Each end of a drone's two landing skids needs a soft cushion that takes the first shock on rough or stony ground. The skid is an aluminium tube of 20 mm diameter. From the tube's end, 155 mm are free up to the fitting that holds the leg. After the cushion is on, the tube is closed by a rubber plug with a flange 41 mm across. The aircraft weighs 26.5 kg fully loaded and may land at 3 g, shared by four cushions. They get wet, muddy and sprayed with chemicals, and dealers replace them by hand. The yearly number is 12,000.

A hard landing puts 26.5 x 9.81 x 3 / 4 = 195 N on each sleeve. Closed-cell foam is soft enough to give way under that and does not soak up water and spray as an open-cell one would, and a plain tube of it needs no mould: lengths are cut from extruded stock.

The sleeve is 150 mm long, which leaves 5 mm to the leg's fitting. Over its projected 42 x 150 mm the mean pressure is only 0.03 MPa; hard ground touches a narrower strip and a stone only a spot, and there the thickness counts. With 42 mm outside diameter there are about 11 mm of foam round the tube. It also stands 0.5 mm beyond the plug's flange, so the foam touches the ground first.

The bore is 19.4 mm, or 0.6 mm under the tube. That grips without glue, and a worn sleeve pulls off once the plug is out. The plug's flange keeps it from creeping off the end.

CAD program (CadQuery, mm):

```python
"""Skid cushion. z runs along the skid from its middle; the tube ends at z = 238."""

import cadquery as cq

SKID_L = 506
CUSHION_D = 42
LEG_D = 20
END_FLANGE, END_BOSS = (41, 3), (23, 12)       # diameter and length on the plugs that close the skids
SKID_END = SKID_L / 2 - END_FLANGE[1] - END_BOSS[1]
CUSHION_BORE, CUSHION_Y = LEG_D - 0.6, (88, SKID_END)
CUSHION_WALL = (CUSHION_D - CUSHION_BORE) / 2


def tube(d, wall, z0, z1):
    return (
        cq.Workplane("XY")
        .workplane(offset=z0)
        .circle(d / 2)
        .circle(d / 2 - wall)
        .extrude(z1 - z0)
    )


result = tube(CUSHION_D, CUSHION_WALL, *CUSHION_Y)
```
